A robotic mower's battery (76 mm along the machine, 104 across, 43 high, 0.75 kg) hangs under its sealed chassis; this cover carries it, keeps out hosed water, and takes the machine's 15 kg if it grounds on a stone. Measured from the bay's middle on the flat underside, a 4 mm silicone cord lies against that underside, between two ribs 5.2 mm apart that stand 6 mm down, along a rectangle of 88 × 124 mm with 14 mm corners, and must be pressed to 3 mm, at roughly 400 N all round; six bosses for 3.9 mm screws end 10 mm below the underside, four at 54 mm fore and aft by 36 mm to either side, two at 72 mm to either side. A 5 mm foam pad on top of the battery wants 1 to 2 mm of squeeze, nothing may hang more than 55 mm down, and 30,000 are needed a year.

The cover has to be stiff between its screws, or the cord leaks there, so I mould it in PP with 30% glass as a tray with a 3.5 mm floor and walls of about 3 mm. Its rim ends 3 mm below the chassis, which presses the 4 mm cord by a quarter. Six lugs, 3.5 mm thick, meet the bosses and fix that squeeze however hard the screws are driven; each holds about 400 / 6 = 67 N.

The floor's inner face lies 46.5 mm down. The 43 mm battery leaves 3.5 mm above it, so the 5 mm pad is squeezed by 1.5. Eight ribs, 2 mm thick, hold the battery sideways with 0.4 to 0.7 mm of play. The underside is 50 mm down, and its edge is rounded with 4.5 mm to slide over stones. The walls lean, so the tray leaves its mould without slides.

The model, in build123d:

```python
"""Battery hatch. x runs forward, y to the left, z up from the lawn; the bay's middle on the chassis's underside is at (-68, 0, 100)."""

import math
from build123d import *

WALL = 3.5  # wall of the chassis mouldings
DRAFT = 1.5
WALL_R = WALL / 2
OUTER_R = 4.5
ROOT_R = 0.8
CLEAR_D = 4.6
SIDES = (1, -1)  # left, right
NOSE_X = 400
FLOOR_Z = 100
SEAL_D = 4
BAY = (-112, -24, 62)
BAY_Z = 50
BATTERY = (76, 104, 43)
HATCH_SCREWS, HATCH_Z = [(-14, 36), (-68, 72), (-122, 36)], 90


def tan(degrees):
    return math.tan(math.radians(degrees))


def pairs(spots):
    """Each spot on the left, then its twin on the right."""
    return [(x, side * y, *rest) for x, y, *rest in spots for side in SIDES if y or side > 0]


def box(x0, x1, y0, y1, r=0):
    return [(x0, y0, r), (x1, y0, r), (x1, y1, r), (x0, y1, r)]


def shifted(corners, off, closed=True):
    """Corners (x, y, radius), counter-clockwise, moved outward by off."""
    out, points = [], [Vector(c[0], c[1]) for c in corners]
    for k, (p, corner) in enumerate(zip(points, corners)):
        a, b = (p - points[k - 1]).normalized(), (points[(k + 1) % len(points)] - p).normalized()
        if not closed:
            a, b = (b if k == 0 else a), (a if k == len(points) - 1 else b)
        q = p + Vector(a.Y + b.Y, -a.X - b.X) * (off / (1 + a.dot(b)))
        out.append((q.X, q.Y, corner[2] and max(corner[2] + off * math.copysign(1, a.cross(b).Z), 0.3)))
    return out


def outline(corners, off=0):
    """A closed wire of lines and corner arcs."""
    corners = shifted(corners, off)
    points, turns = [Vector(x, y) for x, y, _ in corners], []
    for k, (p, (_, _, r)) in enumerate(zip(points, corners)):
        a, b = (points[k - 1] - p).normalized(), (points[(k + 1) % len(points)] - p).normalized()
        half = math.acos(a.dot(b)) / 2
        turns.append((p + a * (r / math.tan(half)), p + (a + b).normalized() * (r / math.sin(half) - r), p + b * (r / math.tan(half))) if r else (p,))
    edges = []
    for turn, following in zip(turns, turns[1:] + turns[:1]):
        edges += [Edge.make_three_point_arc(*turn)] if len(turn) > 1 else []
        edges.append(Edge.make_line(turn[-1], following[0]))
    return Wire(edges)


def stack(corners, *levels):
    """A solid through one outline at several levels (z, outward offset, and a tilt about x = NOSE_X, which this part doesn't use)."""
    return Solid.make_loft([Pos(NOSE_X, 0, z) * Rot(0, -sum(rake), 0) * Pos(-NOSE_X, 0) * outline(corners, off) for z, off, *rake in levels], ruled=True)


def drafted(corners, z0, z1, off=0, draft=DRAFT):
    """The outline holds at z0, and narrows toward z1."""
    return stack(corners, (z0, off), (z1, off - abs(z1 - z0) * tan(draft)))


def pin(x, y, d, z0, z1, draft=0.75):
    """A boss or a cored hole: d across at z0, narrowing toward z1."""
    at, high = Plane((x, y, z0), x_dir=(1, 0, 0), z_dir=(0, 0, z1 - z0)), abs(z1 - z0)
    return Solid.make_cone(d / 2, d / 2 - high * tan(draft), high, at) if draft else Solid.make_cylinder(d / 2, high, at)


def rod(x, y, d, z0, z1):
    return pin(x, y, d, z0, z1, 0)


def slot(a, b, w):
    """Corners of a round-ended bar from a to b."""
    along = (Vector(*b) - Vector(*a)).normalized() * (w / 2)
    side = Vector(-along.Y, along.X)
    return [(p.X, p.Y, w * 0.48) for p in (Vector(*a) - along - side, Vector(*b) + along - side, Vector(*b) + along + side, Vector(*a) - along + side)]


def rib(a, b, t, z0, z1):
    """A rib from a to b: t thick at its crest z1, thicker at its root z0."""
    return drafted([(x, y, 0) for x, y, _ in slot(a, b, t)], z1, z0, draft=-0.6)


def oblong(length, width, r, x=0, y=0):
    return box(x - length / 2, x + length / 2, y - width / 2, y + width / 2, r)


def centred(x0, x1, half, r):
    return box(x0, x1, -half, half, r)


def holes(spots, d, z0, z1):
    add([rod(x, y, d, z0, z1) for x, y in spots], mode=Mode.SUBTRACT)


def inside_corners(shape, longer=0):
    """The edges at which two faces meet in a hollow angle."""
    sides = {}
    for face in shape.faces():
        for edge in face.edges():
            sides.setdefault(edge, []).append((face.normal_at(edge @ 0.5), edge % 0.5))
    return ShapeList(edge for edge, (a, *others) in sides.items() if edge.length > longer and any(a[0].cross(b[0]).dot(a[1]) < -0.3 for b in others))


def rounded(solid, radius, end=-1):
    """The solid with the edges of its top face rounded, or (end = 0) of its bottom face."""
    return solid.fillet(radius, solid.faces().sort_by(Axis.Z)[end].edges())


bay, rim, middle = centred(*BAY, 14), FLOOR_Z - SEAL_D * 0.75, sum(BAY[:2]) / 2
with BuildPart() as hatch:
    add(rounded(stack(bay, (BAY_Z, 0.7), (HATCH_Z - 1, 1.7), (rim, 1.55)), OUTER_R, 0))
    lugs = [oblong(16, 24, 5, x, y - math.copysign(6, y)) if abs(y) > BAY[2] else oblong(24, 16, 5, x - math.copysign(6, x - middle), y) for x, y in pairs(HATCH_SCREWS)]
    add([drafted(lug, HATCH_Z, HATCH_Z - WALL) for lug in lugs])
    add(rounded(stack(bay, (BAY_Z + WALL, -2.6), (rim + 1, -1.4)), WALL_R, 0), mode=Mode.SUBTRACT)
    add([rib((middle + x, side * (BATTERY[1] / 2 + 1.7)), (middle + x, side * (BAY[2] - 2)), 2, BAY_Z + 2, HATCH_Z - 8) for x in (-20, 20) for side in SIDES])
    add([rib((middle + side * (BATTERY[0] / 2 + 1.7), y), (middle + side * ((BAY[1] - BAY[0]) / 2 - 2), y), 2, BAY_Z + 2, HATCH_Z - 8) for y in (-24, 24) for side in SIDES])
    fillet(inside_corners(hatch, 10), ROOT_R)
    holes(pairs(HATCH_SCREWS), CLEAR_D, HATCH_Z - 5, HATCH_Z + 1)

result = hatch.part
```
